Design the hub that joins a rubber tyre to a gear motor's shaft on a classroom robot. Datum: the axle at the wheel's middle plane, outward positive.

- Shaft: plastic, 5.4 mm diameter with two flats 3.7 mm apart. It ends at -10 mm and comes out of a fixed collar whose face is at -18.2 mm.
- Tyre: 66 mm outside, 26 mm wide. Its two beads have a 46.4 mm bore and outer faces 21.4 mm apart. Beyond them its edges have a 51.4 mm bore.
- Fixed screw heads reach to -13.6 mm, between 19 and 25 mm from the axle.
- Loads: 14 N radial at the middle plane and 0.08 N m of torque.
- Pupils push the wheel on and pull it off by hand, without tools.
- Dry indoor use. 4,000 hubs a year.

At 4,000 a year a mould is affordable, and ABS gives enough to grip a shaft by hand force. The hub is injection moulded along the axle, with two slides forming the tyre seat.

The seat is 48 mm across, so the beads stretch 3 % and hold themselves. Lips of 53 mm keep them in sideways. The rim ends at -12.5 mm, 1.1 mm clear of the screw heads.

Only the central boss reaches further in, to -17.7 mm, which leaves 0.5 mm to the collar. Its socket is 7.7 mm deep and centres the shaft with 0.05 mm of play. Four crush ribs, 3.55 mm apart across the flats, do the gripping; I estimate 40 to 60 N to pull off, still to be tested. They will wear with use.

Behind the socket a narrower core hole continues into the cap. The step round its mouth stops the shaft, and the hole avoids a thick lump that would sink.

Five tapered spokes, 2.2 mm thick, carry the rim. Each has a drafted rib behind it, running from boss to barrel.

CAD program (CadQuery, mm):

```python
"""Wheel hub."""

import math
import cadquery as cq

SHEET = 3
WAIST = 70
SHAFT = 5.4
SHAFT_OUT = 9
TRACK = 102
HUB_WIDTH = 25
RIM_RADIUS = 26.5
RIM_LIP = 1.8
LIP_DRAFT = 0.1
SEAT_RADIUS = 24  # under the tyre's beads
BARREL_RADIUS = 22.2
LIP_RADIUS = 1.2
LEDGE_RADIUS = 20.2
LEDGE_Z = 8.5
HUB_WALL = 1.7
HUB_FILLET = 0.5
DRAFT = 1  # degrees
CORE_DRAFT = 0.6
SPOKES = 5
SPOKE_FACE_Z = 11.8
SPOKE_FLAT_RADIUS = 12.5  # the face is flat to here, then curves down to the rim
SPOKE_DROP = 2.2
SPOKE_THICKNESS = 2.2
SPOKE_TIP = 5.5
VALLEY_RADIUS = 9.8  # where the flanks of two spokes would meet
VALLEY_FILLET = 3.5
DIMPLE = (1.5, 0.5)
DIMPLE_RADIUS = 14.5
DISH_RADIUS = (8.7, 7.8)  # at its mouth and its floor
DISH_FLOOR_Z = 5.5
DISH_BACK_RADIUS = (10, 9.3)
CAP_RADIUS = (4.6, 4.8)  # at its top and its foot
CAP_Z = 9
BOSS_RADIUS = 4.3
RIB = 1.1  # at the height of the spokes' face; its free edge lies in the middle plane
RIB_FILLET = 0.45
SOCKET_DEPTH = 7.7
SOCKET_PLAY = 0.05  # on the round sides of the TT motor's shaft, which only centre the wheel
SOCKET_FLATS = 3.8
CRUSH_FLATS = 3.55  # over the crush ribs, which alone grip: a hand pushes the wheel on or pulls it off with 40 to 60 N
CRUSH_RADIUS = 0.5
CRUSH_PITCH = 2
CRUSH_LEAD = 3
SOCKET_LEAD = 0.5
CORE_HOLE = (4.4, 3.4)  # behind the socket, whose floor stops the shaft
GEARBOX_OUTER_Y = WAIST / 2 - SHEET
SOCKET_FLOOR_Z = GEARBOX_OUTER_Y + SHAFT_OUT - TRACK / 2
BOSS_END_Z = SOCKET_FLOOR_Z - SOCKET_DEPTH
SLOPE = math.tan(math.radians(DRAFT))


def two_flats(diameter, flats, z):
    """A circle with two flats, which run along x."""
    radius, y = diameter / 2, flats / 2
    x = math.sqrt(radius**2 - y**2)
    return (
        cq.Workplane("XY", origin=(0, 0, z))
        .moveTo(-x, -y)
        .lineTo(x, -y)
        .threePointArc((radius, 0), (x, y))
        .lineTo(-x, y)
        .threePointArc((-radius, 0), (-x, -y))
        .close()
    )


def spoke_face(drop=0):
    """Three points on the curved part of the spokes' face, or so far behind it; the last lies in the barrel's wall."""
    span = BARREL_RADIUS - SPOKE_FLAT_RADIUS
    radius = (span**2 + SPOKE_DROP**2) / (2 * SPOKE_DROP)
    return [(SPOKE_FLAT_RADIUS + out, SPOKE_FACE_Z - drop - radius + math.sqrt(radius**2 - out**2)) for out in (0, span / 2, span + HUB_WALL / 2)]


def spoke_star():
    """The five tapered spokes as seen along the axle."""
    tip = BARREL_RADIUS + HUB_WALL / 4
    corners = []
    for k in range(SPOKES):
        for (x, y), turn in (((VALLEY_RADIUS, 0), k - 0.5), ((tip, -SPOKE_TIP / 2), k), ((tip, SPOKE_TIP / 2), k)):
            a = math.radians(turn * 360 / SPOKES)
            corners.append((x * math.cos(a) - y * math.sin(a), x * math.sin(a) + y * math.cos(a)))
    reach = VALLEY_RADIUS + 1
    valleys = cq.selectors.BoxSelector((-reach, -reach, -1), (reach, reach, 1))
    return cq.Sketch().polygon(corners + corners[:1]).vertices(valleys).fillet(VALLEY_FILLET)


def hub_rib():
    """The rib behind one spoke, from the boss to the barrel; it ends inside the wall of the dish."""
    dish_z = DISH_FLOOR_Z - HUB_WALL / 2
    foot = RIB / 2 - SPOKE_FACE_Z * math.tan(math.radians(DRAFT / 2))
    inner, middle, outer = spoke_face(SPOKE_THICKNESS / 2)
    side = (
        cq.Workplane("XZ")
        .polyline([(BOSS_RADIUS - 1, 0), (outer[0], 0), outer, middle, inner, (DISH_RADIUS[0] + HUB_WALL / 3, inner[1]),
                   (DISH_RADIUS[1] + HUB_WALL / 3, dish_z), (BOSS_RADIUS - 1, dish_z)])
        .close()
        .extrude(RIB, both=True)
    )
    return (
        cq.Workplane("YZ")
        .polyline([(-foot, 0), (foot, 0), (RIB / 2, SPOKE_FACE_Z), (-RIB / 2, SPOKE_FACE_Z)])
        .close()
        .extrude(RIM_RADIUS)
        .intersect(side)
    )


half, back_z = HUB_WIDTH / 2, SPOKE_FACE_Z - SPOKE_THICKNESS
lip, under_ledge, under_dish = half - RIM_LIP, LEDGE_Z - HUB_WALL, DISH_FLOOR_Z - HUB_WALL
face, back = spoke_face(), spoke_face(SPOKE_THICKNESS)

# spoke disc, dish, cap and boss
centre = (
    cq.Sketch()
    .segment(face[0], (DISH_RADIUS[0], SPOKE_FACE_Z))
    .segment((DISH_RADIUS[1], DISH_FLOOR_Z))
    .segment((CAP_RADIUS[1], DISH_FLOOR_Z))
    .segment((CAP_RADIUS[0], CAP_Z))
    .segment((0, CAP_Z))
    .segment((0, BOSS_END_Z))
    .segment((BOSS_RADIUS, BOSS_END_Z))
    .segment((BOSS_RADIUS + SLOPE * (under_dish - BOSS_END_Z), under_dish))
    .segment((DISH_BACK_RADIUS[1], under_dish))
    .segment((DISH_BACK_RADIUS[0], back_z))
    .segment(back[0])
    .arc(*back)
    .segment(back[2], face[2])
    .arc(*face)
    .assemble()
    .vertices(cq.selectors.BoxSelector((0.1, -HUB_WIDTH, -1), (SPOKE_FLAT_RADIUS - 1, HUB_WIDTH, 1)))
    .fillet(HUB_FILLET)
)
hub = (
    cq.Workplane("XZ")
    .placeSketch(centre)
    .revolve(360, (0, 0, 0), (0, 1, 0))
    .intersect(cq.Workplane("XY").placeSketch(spoke_star()).extrude(HUB_WIDTH, both=True))
)

# barrel, with a lip at each side and a ledge behind the spokes
rim_points = [
    (BARREL_RADIUS + SLOPE * (half + under_ledge), -half), (RIM_RADIUS - LIP_DRAFT, -half), (RIM_RADIUS, -lip - LIP_DRAFT),
    (SEAT_RADIUS, -lip), (SEAT_RADIUS, lip), (RIM_RADIUS, lip + LIP_DRAFT), (RIM_RADIUS - LIP_DRAFT, half),
    (BARREL_RADIUS + SLOPE * (half - LEDGE_Z), half), (BARREL_RADIUS, LEDGE_Z), (LEDGE_RADIUS, LEDGE_Z),
    (LEDGE_RADIUS, under_ledge), (BARREL_RADIUS, under_ledge),
]
rim = (
    cq.Sketch()
    .polygon(rim_points + rim_points[:1])
    .vertices(cq.selectors.BoxSelector((LEDGE_RADIUS + 1, 1 - half, -1), (RIM_RADIUS - 1, half - 1, 1)))
    .fillet(HUB_FILLET)
    .reset()
    .vertices(">Y or <Y")
    .fillet(LIP_RADIUS)
)
hub = hub.union(cq.Workplane("XZ").placeSketch(rim).revolve(360, (0, 0, 0), (0, 1, 0)))

rib = hub_rib().val()
hub = hub.union(cq.Workplane("XY").polarArray(0, 0, 360, SPOKES).eachpoint(lambda loc: rib.moved(loc)))
flanks = hub.faces("%PLANE").filter(lambda f: 0.001 < abs(f.normalAt().z) < SLOPE)
hub = flanks.edges().filter(lambda e: e.Center().z > RIB_FILLET).fillet(RIB_FILLET)

hub = hub.cut(
    cq.Workplane("XY", origin=(0, 0, SPOKE_FACE_Z))
    .polarArray(DIMPLE_RADIUS, 0, 360, SPOKES)
    .circle(DIMPLE[0] / 2)
    .extrude(-DIMPLE[1])
)

# Socket for the TT gear motor's shaft, 5.4 with two flats 3.7 apart; two crush ribs bear on each flat
hub = hub.cut(two_flats(SHAFT + SOCKET_PLAY, SOCKET_FLATS, BOSS_END_Z).extrude(SOCKET_DEPTH))
hub = hub.newObject(hub.faces("<Z").val().innerWires()[0].Edges()).chamfer(SOCKET_LEAD)
crush_rib = (
    cq.Workplane("XZ")
    .polyline([(0, 0), (CRUSH_RADIUS / 2, 0), (CRUSH_RADIUS, CRUSH_LEAD),
               (CRUSH_RADIUS, SOCKET_DEPTH - SOCKET_LEAD), (0, SOCKET_DEPTH - SOCKET_LEAD)])
    .close()
    .revolve(360, (0, 0, 0), (0, 1, 0))
)
for x in (-CRUSH_PITCH / 2, CRUSH_PITCH / 2):
    for y in (-CRUSH_FLATS / 2 - CRUSH_RADIUS, CRUSH_FLATS / 2 + CRUSH_RADIUS):
        hub = hub.union(crush_rib.translate((x, y, BOSS_END_Z + SOCKET_LEAD)))
hub = hub.cut(two_flats(*CORE_HOLE, SOCKET_FLOOR_Z).extrude(CAP_Z - HUB_WALL - SOCKET_FLOOR_Z, taper=CORE_DRAFT))

result = hub
```
